At up to 15,000 rpm the three copper segments of a small commutator pull outward with about 0.7 N each, and something has to shut them in. They measure 5.3 mm over the outside, standing on a sleeve. Heights count from the rear face of their outward strips, where a bend of 0.35 mm radius leads up to the track. The brushes begin at 2.0 mm.

A ring varistor, 8.0 mm bore and 1.0 mm thick, lies on the strips from height 0. It is soldered there and needs centring. Between the strips the sleeve's flange has three notches, 120° apart, 1.8 mm wide, open outward from 3.1 mm radius and 1.2 mm deep. The part must insulate and bear the soldering; a million a year.

Insulation next to a solder joint points to a thermoset, so this is a compression moulded ring in bakelite. Bakelite dislikes standing tension, so the 5.32 mm bore clears the segments by 0.01 mm a side and is bonded, not pressed. The 0.7 N from each segment is then a small load.

The ring is 1.3 mm long, which leaves 0.7 mm to the brushes for the track's cutter to run out. A 0.35 mm chamfer at the front of the bore clears the segments' bends. The outside is 7.9 mm and centres the varistor with 0.05 mm a side.

Three claws, 1.6 mm wide and 1.2 long, drop into the flange's notches. They reach out to 4.8 mm radius, so 0.8 mm of each lies under the varistor. Once that is soldered to the segments, the ring can't come off even if its bond fails. The mould parts under the ring, with the claws on one side.

The model, in OpenSCAD:

```openscad
// Segment ring. Shuts the segments in and centres the varistor; its three claws lie under the varistor, which keeps it on.

$fn = 96;

TEETH = 3;
TRACK_D = 5.2;
SKIM = 0.05;
TAIL_BEND_R = 0.35;
FLANGE_R = 4.8;
RING_D = 7.9;  // bonded, so that it stands free of stress
RING_L = 1.3;
RING_PLAY = 0.02;
CLAW_W = 1.6;
CLAW_T = 1.2;
CLAW_ROOT_R = 3.2;
SEGMENT_R = TRACK_D / 2 + SKIM;

module ring() {
    bore_r = SEGMENT_R + RING_PLAY / 2;
    rotate_extrude()
        polygon([
            [bore_r + TAIL_BEND_R, 0],
            [RING_D / 2, 0],
            [RING_D / 2, RING_L],
            [bore_r, RING_L],
            [bore_r, TAIL_BEND_R]
        ]);
}

module claws() {
    for (i = [0 : TEETH - 1])
        rotate([0, 0, i * 360 / TEETH])
            translate([CLAW_ROOT_R, -CLAW_W / 2, -CLAW_T])
                cube([FLANGE_R - CLAW_ROOT_R, CLAW_W, CLAW_T]);
}

union() {
    ring();
    claws();
}
```
